A robot's wrist housing needs its lid. The housing is a 70 mm round elbow. From the crossing of its axes, x runs along one leg and z away from the other, and the opening is everything above z = 2 and behind x = 36 (at the crown; that edge leans 3°, and a radius of 13 mm joins it to the edge at z = 2).

The casting offers two M3 threads at (−19, ±20, 2), 8 mm deep. At the front, under the crown, it has only a lip: bore radius 28.7 mm about the x axis, rear face at x = 37, and behind it a groove 2 mm wide and 29.8 mm in radius. The lip spans 28°. No screw head may show at the front edge.

A 1 mm foam gasket runs all round and should end at 0.7 mm. Electronics 50 mm across lie below, centred on x. Expect steam, splashes and wiping, to IP54. Quantity: 1,500 a year.

With screws only at the rear, the front edge would lift off its gasket, so the lid has to hook in there. That calls for a moulding, and I choose ABS with a 2.6 mm wall; its inside radius of 32.4 mm clears the electronics.

The hook spans 24°, which is 12 mm at the lip. Its tongue, 2.3 mm thick, passes under the lip with 0.03 mm of play and holds the edge down. A barb rises 0.8 mm behind the lip's rear face, again with 0.03 mm, and keeps the lid from moving back. This play costs the gasket about a tenth of its 0.3 mm squeeze at the hook. The skirt is also cut back there, by 0.1 mm at the foam's outer edge, which so keeps only about half. It ends at 0.84 mm and misses the 0.7 mm: that cut must start 0.1 mm farther forward, which brings the outer edge to 0.74 mm and the inner one to 0.6 mm. A tongue moulded 0.1 mm too low lets the front rise by 0.13 mm, and leaves 0.17 mm of squeeze along the sides near it. The foam still stays squeezed all round. The lid goes in tilted by 3° and swings down.

At the rear two bosses stand on the casting and leave 0.7 mm for the foam. Their wells seat the heads 6 mm above the rim, for M3 x 12 screws. The front edge leans by 3° with the casting, so the mould's halves part there without rubbing. Four shallow flutes mark the back.

CAD program (build123d, mm):

```python
"""Wrist 1 cover."""

import math
from collections import namedtuple
from build123d import *

WRIST_OFFSET = 117.5
J3_SEAM = 46
J5_SEAM = 64.5  # from the crossing of the axes to the end of the leg along x
BASE_R = 45
WRIST_R = 35
COVER_WALL = 2.6
STOCK = 1.5  # on the machined faces of castings
PRINT = 25  # how far the cutting solids reach past the housing
BOSS_D = 8.4
WELL_D = 6
END_SLOT, END_WELL_D = 0.6, 6.3  # for slotted holes at the ends of long covers; this one has none
SEAM_LEAN = 3  # degrees, where a cover's seam runs along the pull of its mould
GATE_W, GATE_T = 6, 1.6  # the covers' edge gates, 60% of the wall deep
COVER_GAP, COVER_FOOT = 0.7, 5.6  # the covers stand on feet round their screws
Knee = namedtuple("Knee", "r neck leg blend rim skirt floor screws flutes hooked", defaults=[False])
WRIST = Knee(WRIST_R, WRIST_OFFSET - J3_SEAM, J5_SEAM, blend=6, rim=2, skirt=36, floor=6, screws=[(-19, 20), (-19, -20)], hooked=True,
             flutes=[[(x, side * y) for x, y in line] for side in (1, -1)
                     for line in ([(-13, 16), (0, 18), (15, 18), (33, 18)], [(-28, 3), (-10, 6), (10, 6), (33, 6)])])
FLUTE_WIDTH, FLUTE_DEPTH = 7, 0.7
CATCH_R = 28.7
CATCH_X = 37
CATCH_ARC = 28
HOOK_T, HOOK_BARB, HOOK_TIP, HOOK_PLAY, HOOK_ARC = 2.3, 0.8, 1.6, 0.03, 24  # the cover's skirt hooks behind the casting's lip
ROUND = 0.5523  # the fullness of a circle
UP = (Align.CENTER, Align.CENTER, Align.MIN)


def chamfered(corners):
    """An outline of (r, z) points; a third number breaks that corner by so much."""
    points = []
    for before, (r, z, *size), after in zip(corners[-1:] + corners, corners, corners[1:] + corners[:1]):
        here = Vector(r, z)
        points += [tuple(here + (Vector(*p[:2]) - here).normalized() * size[0])[:2] for p in (before, after)] if size else [(r, z)]
    return points


def turned(corners):
    with BuildPart() as part:
        with BuildSketch(Plane.XZ):
            with BuildLine():
                Polyline(chamfered(corners), close=True)
            make_face()
        revolve(axis=Axis.Z)
    return part.part


Section = namedtuple("Section", "inner middle outer half inner_full outer_full")  # three (x, z) points, the half width at the middle one, and how full each side is


def skin(stretches):
    """A smooth solid, symmetric about XZ. Each stretch runs from its first section to its last, steered by those between."""
    def quarter(s, side, outer):
        (x, z), (mx, mz), y, full = s.outer if outer else s.inner, s.middle, side * s.half, s.outer_full if outer else s.inner_full
        return [(mx, y, mz), (mx + full * (x - mx), y, mz + full * (z - mz)), (x, full * y, z), (x, 0, z)]

    quarters = [(side, outer) for side in (1, -1) for outer in (False, True)]
    faces = [Face.make_bezier_surface([quarter(s, *q) for s in stretch]) for stretch in stretches for q in quarters]
    faces += [Face(Wire([Edge.make_bezier(*quarter(s, *q)) for q in quarters])) for s in (stretches[0][0], stretches[-1][-1])]
    return Solid(Shell(faces)).fix()


def neck(x, z, r, way=1, full=None):
    return Section((x + way * r, z), (x, z), (x - way * r, z), r, full or ROUND, full or ROUND)


def bend(a, b, radii):
    """The square corner from a neck a to a span b, with these radii inside, along the widest line and outside."""
    def pull(leg, r):
        return math.copysign(min(max(1.17 * r - abs(leg) / 4, 0.05 * abs(leg)), 0.75 * abs(leg)), leg)

    rails = [[(x0, z0), (x0, z1 - pull(z1 - z0, r)), (x0, z1), (x0 + pull(x1 - x0, r), z1), (x1, z1)] for (x0, z0), (x1, z1), r in zip(a, b, radii)]
    return [Section(*points, *[u + share * (v - u) for u, v in zip(a[3:], b[3:])]) for *points, share in zip(*rails, (0, 0, 0.5, 1, 1))]


def knee_skin(k, wall=0):
    """The elbow, about the point where its axes meet: the leg along x, the neck along -z. With wall, the room inside."""
    def leg(x):
        return Section((x, wall - k.r), (x, 0), (x, k.r - wall), k.r - wall, ROUND, ROUND)

    throat, hip = neck(0, -k.r - k.blend, k.r - wall), leg(k.r + k.blend)
    return skin([[neck(0, -k.neck - STOCK, k.r - wall), throat], bend(throat, hip, (k.blend + wall, 12, k.r - 4 - wall)), [hip, leg(k.leg + STOCK)]])


def across(corners, radius):
    """A prism through a whole link, from an outline in XZ; its corners with a third entry are rounded."""
    with BuildPart() as prism:
        with BuildSketch(Plane.XZ) as side:
            with BuildLine():
                Polyline([c[:2] for c in corners], close=True)
            make_face()
            for x, z, grow in (c for c in corners if len(c) > 2):
                fillet(side.vertices().sort_by_distance((x, z, 0))[0], radius + grow)
        extrude(amount=BASE_R + PRINT, both=True)
    return prism.part


def knee_opening(k, lift, reach=PRINT):
    far, slope = k.r + reach, math.tan(math.radians(SEAM_LEAN))
    return across([(-far, k.rim + lift), (k.skirt - lift - slope * k.r, k.rim + lift, -lift), (k.skirt - lift + slope * reach, far), (-far, far)], 13)


def under_arch(corners, arc):
    """An outline of (x, r) points, swung through arc about the leg's axis, at the crown of the seam."""
    with BuildPart() as sector:
        with BuildSketch(Plane.XZ.rotated((-arc / 2, 0, 0))):
            with BuildLine():
                Polyline(chamfered(corners), close=True)
            make_face()
        revolve(axis=Axis.X, revolution_arc=arc)
    return sector.part


def flute(body, line):
    """A shallow scoop in the back of body: a crease along line that fades out sideways and at both ends."""
    path, blades = Edge.make_spline([Vector(p) for p in line]), []
    side = math.copysign(1, path.position_at(0.5).Y)
    for k in range(9):
        x, y, _ = path.position_at(k / 8)
        point, normal = max(body.find_intersection_points(Axis((x, y + 0.01, 0), (0, 0, 1))), key=lambda hit: hit[0].Z)
        along = Vector(0, normal.Z, -normal.Y).normalized() * side
        depth = (FLUTE_DEPTH + 0.3) * math.sin(math.pi * k / 8) ** 0.7 - 0.3
        root = point - normal * depth
        blades.append(Wire.make_polygon([root, root + along * 1.5 * FLUTE_WIDTH + normal * 0.2, root + (normal - along) * 2]))
    return Solid.make_loft(blades)


Cover = namedtuple("Cover", "outside room opening")


def slotted_well(rim, seat):
    """A screw well whose hole is a slot along the arm, for the moulding's shrinkage and its growth in the warm."""
    with BuildPart() as well:
        with BuildSketch(Plane.XY.offset(seat)):
            SlotCenterToCenter(END_SLOT, 3.7)
        extrude(amount=rim - 1 - seat, taper=0.6)
        add(turned([(0, seat), (END_WELL_D / 2, seat), (WELL_D / 2 + 0.5, seat + 30), (0, seat + 30)]))
    return well.part


def cover_faces(outer, inner, opening, screws, rim, floor, flutes=(), recesses=(), pads=(), slotted=()):
    """Both sides of a moulded cover: the outside with its flutes and screw wells, and the room with its bosses. rim: where the bosses stand on the casting."""
    seat = rim + floor
    well = turned([(0, rim - 1), (1.65, rim - 1), (1.8, seat), (WELL_D / 2, seat), (WELL_D / 2 + 0.5, seat + 30), (0, seat + 30)])
    post = turned([(0, rim - 1), (BOSS_D / 2 - 0.3, rim - 1), (BOSS_D / 2 + 0.9, rim + 45), (0, rim + 45)])
    wells = [Pos(x, y) * (slotted_well(rim, seat) if (x, y) in slotted else well) for x, y in screws]
    with BuildPart() as outside:
        add(outer)
        for cut in [flute(outer, line) for line in flutes] + wells + list(recesses):
            add(cut, mode=Mode.SUBTRACT)
    with BuildPart() as room:
        add(inner)
        for feature in [Pos(x, y) * post for x, y in screws] + list(pads):
            add(feature, mode=Mode.SUBTRACT)
    with BuildPart() as side:
        add(opening)
        with Locations([(x, y, rim) for x, y in screws]):
            Cylinder(COVER_FOOT / 2, 2 * COVER_GAP, align=UP)
    return Cover(outside.part, room.part, side.part)


def hook_faces(k):
    """The hook as a block under the skirt, and the recess that leaves its tongue and barb. The tongue holds the rim on the gasket, and the barb the arch."""
    skirt, tongue, back, tip, far = k.skirt - COVER_GAP - 0.2, CATCH_R - HOOK_PLAY, CATCH_X + HOOK_PLAY, CATCH_X + HOOK_TIP, k.r + PRINT
    under, crest = tongue - HOOK_T, CATCH_R + HOOK_BARB
    block = [(skirt - HOOK_T, under, 1), (tip, under, 0.3), (tip + 1, far), (skirt - HOOK_T - 1, far)]
    recess = [(skirt + 0.1, tongue, 0.2), (back, tongue), (back, crest), (tip - HOOK_BARB, crest), (tip + HOOK_BARB, CATCH_R - HOOK_BARB),
              (tip + HOOK_BARB, k.r + 1), (skirt, k.r + 1)]
    return [under_arch(block, HOOK_ARC)], [under_arch(recess, CATCH_ARC)]


def knee_cover(k):
    blocks, recesses = hook_faces(k) if k.hooked else ([], [])
    return cover_faces(knee_skin(k), knee_skin(k, COVER_WALL), knee_opening(k, COVER_GAP) + blocks, k.screws, k.rim, k.floor, k.flutes, recesses, blocks)


cover = knee_cover(WRIST)
rim = WRIST.rim

with BuildPart() as shell:
    add(cover.outside)
    add(cover.opening, mode=Mode.INTERSECT)
    add(cover.room, mode=Mode.SUBTRACT)
    if rim:
        with Locations((shell.part.bounding_box().min.X - 0.05, 0, rim + COVER_GAP)):
            Box(1.5, GATE_W, GATE_T, align=(Align.MIN, Align.CENTER, Align.MIN))

result = shell.part
```
